A push-along toy robot has moulded tracks that don't turn. Four small rollers hidden in its feet carry it over the floor.
- Axle: a fixed steel pin, 3 mm in diameter, with its centre 7 mm above the floor.
- Side faces of the housing: 6.6 mm apart at the pin's seats, but 6.3 mm at the roller's rim, where the wall of one housing half stands 0.3 mm further in.
- Housing round the roller: 15.6 mm in diameter.
- Load: up to 30 N on one roller when a child leans on the toy and it tips onto two of them.
- It must turn freely without grease, on household floors with dust and crumbs, and go in either way round.
- 240,000 a year.

The pin's height fixes the diameter at 14 mm. Acetal runs dry on steel, and at this number a small moulding is the cheap way to make it.

The roller is 6 mm wide, which leaves 0.3 mm of side play in all at the rim, or 0.15 mm at each side. Its bore is 3.3 mm, so it turns freely on the 3 mm pin. The hub keeps the full width: 30 N over 3 x 6 mm is only 1.7 MPa.

A solid disc would be thick for moulding and could sink. Both faces are therefore recessed, leaving a 2.2 mm web between a rim of about 1.9 mm and a hub wall of about 1.5 mm. The two halves are the same, with the mould parting at mid-width, so the roller has no wrong way round. Bevelled rims lead it into its housing.

CAD program (CadQuery, mm):

```python
"""Roller."""

from math import radians, tan
import cadquery as cq

PLAY = 0.3  # on the diameter of a moulded bearing
ROLLER_D = 14
ROLLER_W = 6
ROLLER_PIN = (3, 12)

EDGE = 0.8
FLOOR = 1.1

top = ROLLER_W / 2
knee = top - EDGE
rim = ROLLER_D / 2 - knee * tan(radians(2))
groove = (ROLLER_D - 3.8) / 2
hub = (ROLLER_PIN[0] + 3.4) / 2
narrowing = (top - FLOOR) * tan(radians(3))

piece = (
    cq.Workplane("XZ")
    .polyline(
        [
            (0, 0),
            (ROLLER_D / 2, 0),
            (rim, knee),
            (rim - EDGE, top),
            (groove, top),
            (groove - narrowing, FLOOR),
            (hub, FLOOR),
            (hub - narrowing, top),
            (0, top),
        ]
    )
    .close()
    .revolve(360, (0, 0, 0), (0, 1, 0))
    .mirror("XY", union=True)
    .faces(">Z")
    .workplane(origin=(0, 0, 0))
    .hole(ROLLER_PIN[0] + PLAY)
)

result = piece
```
